Top of the lift-off hatch over a drone's batteries, handled at every battery change and rained on in flight. Datum: the middle of its top; x across, y aft, z down, in mm.
- The hatch is 500 long.
- Two side panels hang from it. Their upper strips, outer faces 336.8 apart, are to be riveted at y ±67 and ±201, z 28.
- Within 22.5 of each end these panels are notched down to z 42.
- At both ends the hatch rests on foam seals, 13 to 19 in from the end and 336.8 across when pressed.
- A captive fastener at (0, ±242) has a 4.4 mm shank and a 13 mm head. It must find a receptacle up to 2 off its place; the receptacle itself gives 0.5.
- The user must see the three battery plugs with the hatch shut. They stand in a row at x -18, 18 and 54, y 188, their tops at z 194.
- 100 a year.

The roof curves in one direction only, so it needs no drawn shell. A 1.5 mm ABS sheet is bent hot over a form at its two upper corners, to an outside radius of 15.9 mm. That keeps the wall even and the tool simple.

The inside is 336.8 mm wide, so the skirts lie on the side panels' strips and the ends press on the seals. The skirts reach 38.9 mm down, past the rivet line. At the four corners, tabs 20 mm long go 2.6 mm lower. They close the panels' notches over the seals, where rain would otherwise get in.

The fastener holes are 7.5 mm: 1.55 mm of play round the shank plus the receptacle's 0.5 gives the 2 mm asked, and the 13 mm head still covers the hole. A slot of 70 x 12 mm, long in y, shows the plugs. It lies at x 4, between the first two; the farthest is 50 mm to the side and 194 mm down, so the user looks in at about 14° to see it. A clear pane, 80 x 22 x 2 mm, must be bonded beneath the slot before the drone flies, or rain falls through it on the plugs.

The model, in CadQuery:

```python
"""Hatch roof, drawn where it stands on the drone: z points up, and the datum in the middle of its top lies at (0, 12, 734.9)."""

import cadquery as cq

RIVET_HOLE = 4.2  # ISO 15977; a drill is run through the clamped sheets before riveting
BOND = 0.1  # glue between the canopy's skin and the frame that carries the seal
ROOF_Z = 733
BODY_W = 168
BODY_R = 14
SKIN = 1.5
CREASE_Y = -244
LAP = 20
LAND = 6
GASKET_T = 3
GASKET_SQUEEZE = 1
HATCH_OUT = GASKET_T - GASKET_SQUEEZE - BOND
HATCH_TAB = 2.6
STUD_Y = 8
STUD_HOLE = 7.5
HATCH_Y = (CREASE_Y + LAND, 262)
HATCH_SEAM_Z = 696
HATCH_RIVET_Y = [sum(HATCH_Y) / 2 + 134 * k for k in (-1.5, -0.5, 0.5, 1.5)]
SIGHT_AT, SIGHT_SIZE = (4, 200), (12, 70)

HATCH_RIVET_Z, HATCH_W, HATCH_TOP = HATCH_SEAM_Z + 11, BODY_W + HATCH_OUT, ROOF_Z + HATCH_OUT
STUD_YS = (HATCH_Y[0] + STUD_Y, HATCH_Y[1] - STUD_Y)


def make_hatch_roof():
    """Its corners are bent hot over a form. Four tabs close the sides' notches over the gaskets."""
    length = HATCH_Y[1] - HATCH_Y[0]
    foot = HATCH_SEAM_Z - HATCH_TAB
    between_tabs = cq.Workplane("XY", origin=(0, HATCH_Y[0] + LAP, foot - 1)).box(
        4 * BODY_W, length - 2 * LAP, HATCH_TAB + 1, centered=(True, False, False)
    )
    roof = (
        cq.Workplane("XY", origin=(0, HATCH_Y[0], foot))
        .box(2 * HATCH_W, length, HATCH_TOP - foot, centered=(True, False, False))
        .edges("|Y and >Z")
        .fillet(BODY_R + HATCH_OUT)
        .faces("<Z or <Y or >Y")
        .shell(-SKIN)
        .cut(between_tabs)
    )
    side = cq.Workplane("YZ", origin=(HATCH_W, 0, HATCH_RIVET_Z))
    top = cq.Workplane("XY", origin=(0, 0, HATCH_TOP))
    return (
        roof.copyWorkplane(side)
        .pushPoints([(y, 0) for y in HATCH_RIVET_Y])
        .hole(RIVET_HOLE, 2 * HATCH_W)
        .copyWorkplane(top)
        .pushPoints([(0, y) for y in STUD_YS])
        .hole(STUD_HOLE, SKIN)
        .copyWorkplane(top)
        .pushPoints([SIGHT_AT])
        .slot2D(SIGHT_SIZE[1], SIGHT_SIZE[0], 90)
        .cutBlind(-SKIN)
    )


result = make_hatch_roof()
```
